Please design the end piece that joins a slicing head to its arm.

The arm is a stainless tube, 80 high and 40 wide with a 2 mm wall and 3 mm outer corners. It is closed for good at both ends, so nobody reaches inside later. The head begins with a 6 mm cheek plate that lies flat against your part.

From the tube's centre, with y toward the meat and z up:
- the cheek has four 6.6 mm holes at y ±9, z ±28, reached from the head's side;
- two motor cables and a sensor's cable run in the arm. The motor cables go on into the head through a 20 mm rubber bush at y 7.7, z 1.7.

Worst load: the machine drives the blade into something solid with 900 N along y, 178 mm out from the joint's face. The head comes off for repair. It works in fat and steam and is washed daily. 300 a year.

The head must come off, but the tube's inside is out of reach, so nuts are no use and the threads have to be in this part. It is a plate with the tube's own outline, 80 x 40 with 3 mm corners, laser-cut from 304 and welded to the tube's end. Holes are then drilled and tapped M6.

The screws sit close together across the width, and that is where the 900 N acts. The moment is 900 × 178 = 160 N m about the plate's edge, with one pair of screws 29 mm away and the other 11 mm. The far screws each take 160,200 × 29 / (2 × 29² + 2 × 11²) = 2,410 N, or 120 MPa in an M6. A thickness of 8 mm gives more than one diameter of thread for that.

The 20 mm cable hole reaches to y 17.7, just inside the tube's inner wall at 18, so the bush passes into the tube without a notch in its wall.

The part in build123d (millimetres):

```python
"""Arm flange."""

from build123d import *

PITCH = {3: 0.5, 4: 0.7, 5: 0.8, 6: 1.0, 8: 1.25, 10: 1.5, 12: 1.75}
X, Y, Z = Vector(1, 0, 0), Vector(0, 1, 0), Vector(0, 0, 1)


def grid(xs, ys, zs):
    return [Vector(x, y, z) for x in xs for y in ys for z in zs]


def both(v, middle=0):
    return (middle - v, middle + v)


TUBE_R = 3
ARM_W, ARM_H, ARM_Y, ARM_Z, ARM_X, FLANGE_T = 40, 80, -470, 1278, (-497, -186), 8
PIVOT = Vector(0, -405, 1272)
LEFT_X = ARM_X[1] + FLANGE_T
LEFT_T = 6
LEFT_FACE = LEFT_X + LEFT_T
CHEEK_SCREWS = grid([LEFT_FACE], both(9, ARM_Y - PIVOT.Y), both(28, ARM_Z - PIVOT.Z))
KNIFE = Pos(0, -393, 1353.5) * Rot(9, 0, 0)
SLIDE_Z = -44
CARRIER_T = 3
BEAM_Y = -80
BEAM_H = 30
BEAM_Z = SLIDE_Z - CARRIER_T - BEAM_H / 2
BEAM_END = (KNIFE * Pos(LEFT_FACE, BEAM_Y, BEAM_Z)).position


def plane_of(axis, start, end):
    """The plane to sketch on for a feature from start to end along an axis: (y, z), (x, z) or (x, y)."""
    return {"x": Plane(X * start, Y, X), "y": Plane(Y * end, X, -Y), "z": Plane(Z * start, X, Z)}[axis]


def outline(points):
    """A closed sketch; a third number rounds that corner."""
    with BuildSketch() as s:
        Polygon(*[tuple(p)[:2] for p in points], align=None)
        for u, v, r in (p for p in points if isinstance(p, tuple) and len(p) == 3):
            fillet(s.vertices().sort_by_distance((u, v, 0))[0], r)
    return s.sketch


def box_corners(u0, u1, v0, v1, r=0):
    return [(u, v, r) if r else (u, v) for u, v in ((u0, v0), (u1, v0), (u1, v1), (u0, v1))]


def prism(axis, start, end, points, mode=Mode.ADD):
    plane = plane_of(axis, start, end)
    extrude(plane * outline(points), end - start, plane.z_dir, mode=mode)


def boss(d, points, way, length, mode=Mode.ADD):
    add([Solid.make_cylinder(d / 2, length, Plane(p, z_dir=way)) for p in points], mode=mode)


def drill(d, points, way, depth, blind=False):
    boss(d, points, way, depth, Mode.SUBTRACT)
    if blind:
        add([Solid.make_cone(d / 2, 0, 0.3 * d, Plane(Vector(p) + way * depth, z_dir=way)) for p in points], mode=Mode.SUBTRACT)


def tap(m, points, way, depth, blind=False):
    """A metric thread at its major diameter; a blind one has its core hole three pitches deeper."""
    drill(m, points, way, depth)
    if blind:
        drill(round(m - PITCH[m], 1), points, way, depth + 3 * PITCH[m], blind=True)


with BuildPart() as p:
    prism("x", 0, FLANGE_T, box_corners(*both(ARM_W / 2), *both(ARM_H / 2), TUBE_R))
    tap(6, [(0, s.Y + PIVOT.Y - ARM_Y, s.Z + PIVOT.Z - ARM_Z) for s in CHEEK_SCREWS], X, FLANGE_T)
    drill(20, [(0, BEAM_END.Y - ARM_Y, BEAM_END.Z - ARM_Z)], X, FLANGE_T)

result = p.part
```
